Job: close the right side of a robot's chest round the shoulder joint, so that cords and pulley are out of sight and reach.

Datum: the shoulder axis, and the outer face of the 12 mm plate that holds the joint.
- Plate: three 3.4 mm through holes, at 80 mm ahead and 46 up; 92 up; 46 behind and 77 down.
- Pulley: 159 mm across, up to 21 mm from the plate.
- Arm bracket: from there outward; it turns with the pulley. Its foot is a bar of 56 x 100 mm, 17 mm deep, whose long sides lie 25 and 31 mm from the axis; it sweeps a circle of 118 mm. Its far end sweeps 125 mm, and the piece is put on over it.
- Cord drum: 43 mm across, 88 mm ahead and 70 down, up to 29 mm from the plate.
- Chest shells: they end 42 mm from the plate in a round edge of 208 mm outside diameter, whose centre lies 16 mm ahead of the axis.

It bears no load but a hand's push. Indoors, visible, white. 50 a year.

The shells' edge and the shoulder axis are 16 mm apart, so the piece needs an eccentric rim round a concentric dish, with posts behind. Printed in resin and painted, that is one piece without a tool, which suits 50 a year.

The rim is a disc of 207 mm, 2.5 mm thick. It lies 0.6 mm outside the shells' edge and covers it. Inside it the dish steps down to a floor 27 mm from the plate, 6 mm clear of the pulley, or 4 mm at the webs. A 128 mm hole in the floor leaves 5 mm round the sweeping bracket.

That hole alone wouldn't keep the pulley out of sight and reach: beside the bracket's foot it stands open by up to 39 mm, and the turning foot could trap a finger against its edge. So a second piece, a round cover of 124 mm, turns in the hole with the pulley and leaves 2 mm all round. It is cut out for the foot and as high, 17 mm. With 0.5 mm of play round the foot, 2.7 mm of wall is left at the foot's outermost corners. Behind its 3 mm skin the cover is hollow on both sides of the foot.

Bezel and cover come out of one print, with the cover in its place in the hole. Four tabs, 2 mm thick, hold it there across the gap; they are cut off and filed flush before painting, which frees the cover.

The cover goes on the pulley before the bracket, whose far end, 108 mm long, doesn't pass the cut-out. Its lower edge crosses openings in the pulley, among them the window of a cord's tensioner, which must stay free to slide, so it gets no adhesive there. Elsewhere elastic adhesive under this unpainted edge, kept off the foot's seat, holds the cover on the pulley's outer face. The foot centres it while that sets, and turns it from then on, so the bond has little to carry. The bezel then goes on over both. To renew a cord, the bezel comes off and the bond is cut; the cover then slides out along the bracket.

Three posts of 9 mm stand on the plate at its holes. They pass outside the pulley with at least 5 mm to spare, and short webs join them to the dish. Each has a 2.3 mm pilot hole, 10 mm deep, for a tapping screw from inside the chest, so no screw shows.

The part in build123d (millimetres):

```python
"""Right bezel, and the cover that turns in its hole, as they are printed. They close the chest's side round the shoulder.

x and z start at the shoulder axis and point to the rear and up; y points outward from the robot's middle, and the plate's outer face lies at y = 152."""

import math
from types import SimpleNamespace as Sizes
from build123d import *

SHOULDER_X = -196
CHEST_HALF = 194
CHEST_END = Sizes(x=-212, z=1462, r=104)  # the round opening at each side
BEZEL_POSTS = [(-80, 46), (0, 92), (46, -77)]  # from the shoulder axis
SIDE_Y = 140
PLATE = 12
PULLEY_FACE = SIDE_Y + PLATE + 21
FOOT = [(-25, -50, 0), (31, -50, 0), (31, 50, 0), (-25, 50, 0)]  # corners of the arm bracket's foot, with the arm hanging
COVER = Sizes(d=124, high=17, wall=3, play=0.5)  # as high as the foot; play: round the foot
ADD = Mode.ADD
CUT = Mode.SUBTRACT
WAYS = {"+X": Vector(1, 0, 0), "-X": Vector(-1, 0, 0), "+Y": Vector(0, 1, 0), "-Y": Vector(0, -1, 0), "+Z": Vector(0, 0, 1), "-Z": Vector(0, 0, -1)}


def spot(axis, point, level):
    """A point of a view along an axis: (x, y) along Z, (x, z) along Y, (y, z) along X."""
    a, b = point[:2]
    return {"Z": Vector(a, b, level), "Y": Vector(a, level, b), "X": Vector(level, a, b)}[axis[-1]]


def tangents(circles):
    """Where a line that runs anticlockwise round circles (x, y, r) leaves each and meets the next; it passes outside one of negative r."""
    runs = []
    for (x0, y0, r0), (x1, y1, r1) in zip(circles, [*circles[1:], circles[0]]):
        a = math.atan2(y1 - y0, x1 - x0) - math.acos((r0 - r1) / math.hypot(x1 - x0, y1 - y0))
        runs.append((Vector(x0 + r0 * math.cos(a), y0 + r0 * math.sin(a)), Vector(x1 + r1 * math.cos(a), y1 + r1 * math.sin(a))))
    return runs


def belt_line(circles):
    runs, edges = tangents(circles), []
    for (a, b), (c, _), (_, _, r) in zip(runs, [*runs[1:], runs[0]], [*circles[1:], circles[0]]):
        edges += [Edge.make_line(a, b), *([Edge.make_tangent_arc(b, b - a, c)] if r else [])]
    return Wire(edges)


def hull(circles, grow=0):
    return Face(belt_line([(x, y, r + grow) for x, y, r in circles]))


def laid(sketch, axis, level):
    return {"Z": Plane.XY.offset(level), "Y": Plane.XZ.offset(-level), "X": Plane.YZ.offset(level)}[axis] * sketch


def slab(sketch, start, end, axis="Z", mode=ADD):
    """Extrudes a sketch along an axis, from one level to another."""
    extrude(laid(sketch, axis, start), amount=end - start, dir=WAYS["+" + axis], mode=mode)


def rounds(d, start, end, at=((0, 0),), axis="Z", mode=ADD):
    add([Solid.make_cylinder(d / 2, abs(end - start), Plane(spot(axis, p, min(start, end)), z_dir=WAYS["+" + axis])) for p in at], mode=mode)


def half_section(steps):
    """A sketch for revolving, from corners (diameter, z) or (diameter, z, chamfer)."""
    corners, points = [Vector(s[0] / 2, 0, s[1]) for s in steps], []
    for before, p, after, step in zip([corners[-1], *corners], corners, [*corners[1:], corners[0]], steps):
        points += [p + (q - p).normalized() * step[2] for q in (before, after)] if len(step) > 2 else [p]
    return Face(Wire.make_polygon(points))


def turned(*steps, mode=ADD):
    revolve(half_section(steps), Axis.Z, mode=mode)


def sink(steps, at, way, level):
    """Cuts a stepped hole (diameter, depth) at each point, from a level along a way."""
    tool = Solid.revolve(half_section([(0, steps[0][1]), *steps, (0, steps[-1][1])]), 360, Axis.Z)
    add([tool.moved(Plane(spot(way, p, level), z_dir=WAYS[way]).location) for p in at], mode=CUT)


def drilled(d, at, way, level, depth):
    sink([(d, 0), (d, depth)], at, way, level)


floor, top, d = CHEST_HALF - 15, CHEST_HALF + 0.6, 163
with BuildPart() as dish:
    turned((0, floor), (d - 6, floor), (d, top + 1), (d - 5, top + 2.5), (d - 8, floor + 9), (d - 19, floor + 9), (d - 22, floor + 2.5), (0, floor + 2.5))
with BuildPart() as bezel:
    rounds(2 * CHEST_END.r - 1, top, top + 2.5, [(CHEST_END.x - SHOULDER_X, 0)], "Y")
    fillet(bezel.edges().filter_by(GeomType.CIRCLE).group_by(Axis.Y)[-1], 2)
    rounds(d - 4, top, top + 3, axis="Y", mode=CUT)
    add(Rot(-90, 0, 0) * dish.part)
    for x, z in BEZEL_POSTS:
        slab(hull([(x, z, 5.5), (0.8 * x, 0.8 * z, 9)]), floor - 2, floor + 1, "Y")
    rounds(9, SIDE_Y + PLATE, floor, BEZEL_POSTS, "Y")
    rounds(128, floor - 3, CHEST_HALF, axis="Y", mode=CUT)  # the cover turns in this hole
    drilled(2.3, BEZEL_POSTS, "+Y", SIDE_Y + PLATE, 10)

with BuildPart() as hollow:  # behind the cover's skin, on both sides of the foot
    rounds(COVER.d - 2 * COVER.wall, PULLEY_FACE, PULLEY_FACE + COVER.high - COVER.wall, axis="Y")
    slab(hull([(x, 2 * z, r) for x, z, r in FOOT], COVER.play + COVER.wall), PULLEY_FACE, PULLEY_FACE + COVER.high, "Y", CUT)
with BuildPart() as cover:  # bonded to the pulley's outer face
    rounds(COVER.d, PULLEY_FACE, PULLEY_FACE + COVER.high, axis="Y")
    fillet(cover.edges().filter_by(GeomType.CIRCLE).group_by(Axis.Y)[-1], 1)
    add(hollow.part, mode=CUT)
    slab(hull(FOOT, COVER.play), PULLEY_FACE, PULLEY_FACE + COVER.high, "Y", CUT)

with BuildPart() as printed:  # in one; the four tabs across the gap are cut off before painting
    add(bezel.part)
    for s in (1, -1):
        inner, outer = s * (COVER.d / 2 - 1), s * (COVER.d / 2 + 3)
        rounds(2, inner, outer, [(floor + 1.25, 0)], "X")
        rounds(2, inner, outer, [(0, floor + 1.25)], "Z")
    add(cover.part)

result = printed.part
```
